This is the turning face of a robot joint, to which the moving link is bolted; it passes 140 N m at peak. Levels count forward from the steel carrier it sits on. The carrier has ten M2.5 threads every 36° from 26° on a 60 mm circle, four M2 threads every 90° from 74° on 29 mm, and three 4 mm dowels at 20, 140 and 260° on 51 mm, standing 2 mm proud. The main bearing's inner ring, 64 mm bore, ends at 1.7, which a shim under it is ground to suit, and must be clamped. A PTFE lip of 66.3 mm bore rubs at about 2.6. The link has a 53 mm recess and two 2 mm dowels at -148 and -13° on 44 mm. Its own ten M2.5 screws, of 12.9, take the place of those that hold this part until then; they reach at most 3.9 mm into the carrier, and clamp the link on a diamond-coated friction shim. In the middle sit a 36 mm hub, landing at 2.8, and a 17.96 mm tube that must be sealed. 1,000 a year.

If the screws' friction gives way, each dowel bears 140 / (3 × 0.0255) = 1,830 N on about 1.6 × 4 mm of hole, or 286 MPa. That is above the yield of 6061 and well below that of 7075, so it is turned from 7075 bar. Hard anodising gives the PTFE lip a surface that lasts.

A 63.97 mm spigot enters the bearing, and a shoulder 66.6 mm across clamps its inner ring, meeting it 0.02 mm before the flange seats. The front face lies at 3.5, with a 53 mm step 0.9 high for the link.

Counterbores 1.4 mm deep leave 2.1 mm under the screw heads. The holes for the carrier's dowels are blind and 0.02 mm over size, so nearly every flange slides onto any carrier; the screws draw the odd tight one home. At the rear of the bore a gland takes the tube's O-ring.

The part in OpenSCAD (millimetres):

```openscad
// Output flange. z counts from the joint's rear face: the carrier's face, from which the brief counts, lies at 47.8.

$fn = 96;
eps = 0.01;

BREAK = 0.15;  // broken edge at a seam
EDGE = 0.2;
LEAD = 0.3;  // lead-in chamfer
PILOT = 0.03;  // play of a spigot, off the shaft
BOND = 0.04;  // play of a bonded seat
DOWEL_PLAY = 0.02;  // the flange slides onto the carrier's stock dowels: the reamer is so much over size
NIP = 0.02;  // a clamping shoulder meets the main bearing so much before its face seats; a shim sets it
CLEARANCE_2 = 2.2;  // ISO 273 fine
CLEARANCE_25 = 2.7;
DRILL_OVERRUN = 0.8;  // a drill goes so far past its tap or reamer
REAM_STOCK = 0.1;
RING_GAP = 0.1;
DOWEL_D = 2;
SQUEEZED = 0.8;
GLAND_W = 1.3;
MAIN_BORE = 64;
MAIN_W = 6;
MAIN_Z = 43.5;
MAIN_TOP_Z = MAIN_Z + MAIN_W;
OUTPUT_D = 66.6;
OUTPUT_Z = 51.3;
STEP_D = 53;
STEP_Z = 52.2;
OUTPUT_PCD = 60;
OUTPUT_SCREW_AT = [for (k = [0:9]) 26 + 36 * k];
M25_CBORE_D = 4.9;
OUTPUT_CBORE_H = 1.4;
LINK_DOWEL_PCD = 44;
LINK_DOWEL_AT = [-148, -13];  // they clock the robot's link
HUB_D = 36;
HUB_BASE_Z = 50.6;
HUB_PCD = 29;
HUB_SCREW_AT = [for (k = [0:3]) 74 + 90 * k];
TUBE_D = 18;
TUBE_PASS_D = 18.2;
PLANETS = 3;
CARRIER_TOP_Z = 47.8;
PLANET2_AT = 80;  // the first planet's pin in the carrier
POST_AT = [for (k = [0:PLANETS - 1]) PLANET2_AT + 360 / PLANETS * (k - 0.5)];
POST_DOWEL_PCD = 51;
POST_DOWEL_D = 4;
POST_DOWEL_IN = 2;

TUBE_GLAND_D = TUBE_D - BOND + 2 * SQUEEZED;
OUTPUT_FLANGE = [
    [TUBE_GLAND_D, CARRIER_TOP_Z],
    [MAIN_BORE - PILOT, CARRIER_TOP_Z, LEAD],
    [MAIN_BORE - PILOT, MAIN_TOP_Z - NIP],
    [OUTPUT_D, MAIN_TOP_Z - NIP, EDGE],
    [OUTPUT_D, OUTPUT_Z, EDGE],
    [STEP_D, OUTPUT_Z],
    [STEP_D, STEP_Z, LEAD],
    [HUB_D, STEP_Z, LEAD],
    [HUB_D, HUB_BASE_Z],
    [TUBE_PASS_D, HUB_BASE_Z, LEAD],
    [TUBE_PASS_D, CARRIER_TOP_Z + GLAND_W],
    [TUBE_GLAND_D, CARRIER_TOP_Z + GLAND_W],
];

// Places on a pitch circle; under: on a face that looks to the rear.
module spaced(pcd, angles, z = 0, under = false) {
    for (a = angles)
        rotate(a) translate([pcd / 2, 0, z]) rotate([under ? 180 : 0, 0, 0]) children();
}

function toward(here, q, length) = here + (q - here) / norm(q - here) * length;

// The [radius, z] points of an outline of [diameter, z] or [diameter, z, chamfer].
function corners(outline) =
    let (n = len(outline), plain = [for (p = outline) [p[0] / 2, p[1]]])
    [for (k = [0:n - 1])
        each len(outline[k]) > 2
            ? [for (q = [plain[(k + n - 1) % n], plain[(k + 1) % n]]) toward(plain[k], q, outline[k][2])]
            : [plain[k]]];

// profile: [diameter, depth] from the mouth inward.
module cut_hole(profile) {
    rotate_extrude()
        polygon([
            [0, eps],
            [profile[0][0] / 2, eps],
            for (p = profile) [p[0] / 2, -p[1]],
            [0, -profile[len(profile) - 1][1]],
        ]);
}

function mouth_of(d, chamfer) = [[d + 2 * chamfer, 0], [d, chamfer]];

module through_hole(d, depth, chamfer) {
    cut_hole([each mouth_of(d, chamfer), [d, depth + eps]]);
}

// Reamed to depth, with the drill's flat run-out under it.
module dowel_hole(d, depth, chamfer = EDGE, play = 0) {
    drill = d - REAM_STOCK;
    cut_hole([
        each mouth_of(d + play, chamfer),
        [d + play, depth],
        [drill, depth],
        [drill, depth + DRILL_OVERRUN],
    ]);
}

module counterbored_hole(clearance, d, head, depth, chamfer) {
    cut_hole([each mouth_of(d, chamfer), [d, head], [clearance, head], [clearance, depth + eps]]);
}

module flange() {
    difference() {
        rotate_extrude($fn = 256) polygon(corners(OUTPUT_FLANGE));
        spaced(OUTPUT_PCD, OUTPUT_SCREW_AT, OUTPUT_Z)
            counterbored_hole(CLEARANCE_25, M25_CBORE_D, OUTPUT_CBORE_H, OUTPUT_Z - CARRIER_TOP_Z, BREAK);
        spaced(LINK_DOWEL_PCD, LINK_DOWEL_AT, STEP_Z)
            through_hole(DOWEL_D, STEP_Z - CARRIER_TOP_Z, BREAK);
        spaced(HUB_PCD, HUB_SCREW_AT, HUB_BASE_Z)
            through_hole(CLEARANCE_2, HUB_BASE_Z - CARRIER_TOP_Z, BREAK);
        spaced(POST_DOWEL_PCD, POST_AT, CARRIER_TOP_Z, under = true)
            dowel_hole(POST_DOWEL_D, POST_DOWEL_IN + RING_GAP, play = DOWEL_PLAY);
    }
}

flange();
```
